A robot's first arm needs a fixed post that ends its swing when the controller fails. The post stands upright, 101 mm from the shoulder axis, in a socket 18 mm across and 22 mm deep. Take the socket's mouth as z 0. An M4 set screw comes in from the side at z −15 to keep the post down.

A lug under the arm strikes from either side. Its lowest edge is at z 22.5, and the arm's underside passes at z 37. A urethane sleeve, 20 mm outside, 8.5 mm bore and 14.5 mm long, has to sit where the lug meets the post.

Slow overruns must leave no damage. At full speed the arm brings 162 J. Socket and lug bear up to 12 kN and must stay whole; the post may be scrapped afterwards, but must not snap. From z 0 to z 15 there are 26 mm free on each side of the post's axis, and more above that. We need 400 a year, for indoor use.

The post is a mechanical fuse: it must yield below 12 kN and still absorb 162 J. That asks for a tough steel with a known yield point, so it is turned from 42CrMo4, quenched and tempered to a yield point of 900 MPa, and blackened. For bar over 16 mm the standard promises only 750 MPa, so the order must name the value.

The neck sets the force. At 11 mm its plastic moment is 11³/6 x 900 MPa = 200 N m. The lug's edge lies about 18 mm above the middle of the bend, so the neck gives at some 11 kN. Absorbing 162 J then takes 162/200 = 0.8 rad, a bend of about 46°. That the steel neither cracks nor hardens past 12 kN on the way is to be tested.

A short cone widens the neck to 15 mm at the socket's mouth, which keeps the bend out of a sharp corner. The 17.96 mm shank slides into its socket. A groove 5 mm wide at z −15 takes the set screw, so a bent post can be drawn and replaced.

Above z 21 the post steps down to 9 mm. The sleeve is pressed on there and rests on the step. The top, at z 35.5, passes 1.5 mm under the arm.

CAD program (build123d, mm):

```python
"""Shoulder stop. Its urethane sleeve cushions a slow overrun. At full speed its neck bends, at about 11 kN and 18 mm under the lug's lowest edge, and takes the blow; the post is then renewed."""

from collections import namedtuple
from build123d import *

UP = (0, 0, 1)
LEAD_IN = 0.5
FIT = 0.04


def outline(points, plane=Plane.XY):
    """A polygon; a third number rounds that corner."""
    with BuildSketch() as sketch:
        corners = [p[:2] for p in points]
        turn = sum(a[0] * b[1] - b[0] * a[1] for a, b in zip(corners, corners[1:] + corners[:1]))
        Polygon(*(corners if turn > 0 else corners[::-1]), align=None)
        for x, y, r in (p for p in points if len(p) > 2 and p[2]):
            fillet(sketch.vertices().sort_by_distance((x, y, 0))[0], r)
    return plane * sketch.sketch


def oblong(x0, x1, y0, y1, r=0, plane=Plane.XY):
    return outline([(x0, y0, r), (x1, y0, r), (x1, y1, r), (x0, y1, r)], plane)


def spin(points, mode=Mode.ADD, at=(0, 0, 0)):
    """Revolves corners (r, z) about an upright axis, in the part that is being built."""
    revolve(Pos(at) * outline(points, Plane.XZ), Axis(at, UP), mode=mode)


def stepped(*steps, edge=LEAD_IN, inside=False):
    """The profile of steps (d, from z, to z), rising in z, with its outer corners chamfered."""
    points = []
    for k, (d, z0, z1) in enumerate(steps):
        r, sign = d / 2, 1 if inside else -1
        for z, way, other in ((z0, 1, steps[k - 1] if k else None), (z1, -1, steps[k + 1] if k + 1 < len(steps) else None)):
            rise = edge * 2 if other is None else sign * (other[0] / 2 - r)
            c = min(edge, rise / 2)
            points += [(r + sign * c, z), (r, z + way * c)][::way] if r and c > 0.1 else [(r, z)]
    return points


Turned = namedtuple("Turned", "outside inside")


def turn(profile):
    outside, inside = profile
    spin(outside + (inside or [(0, outside[0][1]), (0, outside[-1][1])])[::-1])


STOP_SHANK_D, STOP_SHANK_L, STOP_SCREW_Z, STOP_GROOVE_D, STOP_GROOVE_W = 18, 22, -15, 16, 5  # a set screw in the groove keeps it in its socket
STOP_D = 11
STOP_CONE = 3.5
STOP_TIP_D = 9
STOP_H = 35.5
STOP_SLEEVE_Z = 21
STOP_POST = stepped((STOP_D, STOP_CONE, STOP_SLEEVE_Z), (STOP_TIP_D, STOP_SLEEVE_Z, STOP_H), edge=0.3)[2:]
SHOULDER_STOP = Turned([*stepped((STOP_SHANK_D - FIT, -STOP_SHANK_L, 0)), (STOP_D / 2 + 2, 0), (STOP_D / 2, STOP_CONE), *STOP_POST], [])
STOP_GROOVE = (STOP_SCREW_Z - STOP_GROOVE_W / 2, STOP_SCREW_Z + STOP_GROOVE_W / 2)

with BuildPart() as stop:
    turn(SHOULDER_STOP)
    revolve(oblong(STOP_GROOVE_D / 2, STOP_SHANK_D, *STOP_GROOVE, plane=Plane.XZ), Axis.Z, mode=Mode.SUBTRACT)

result = stop.part
```
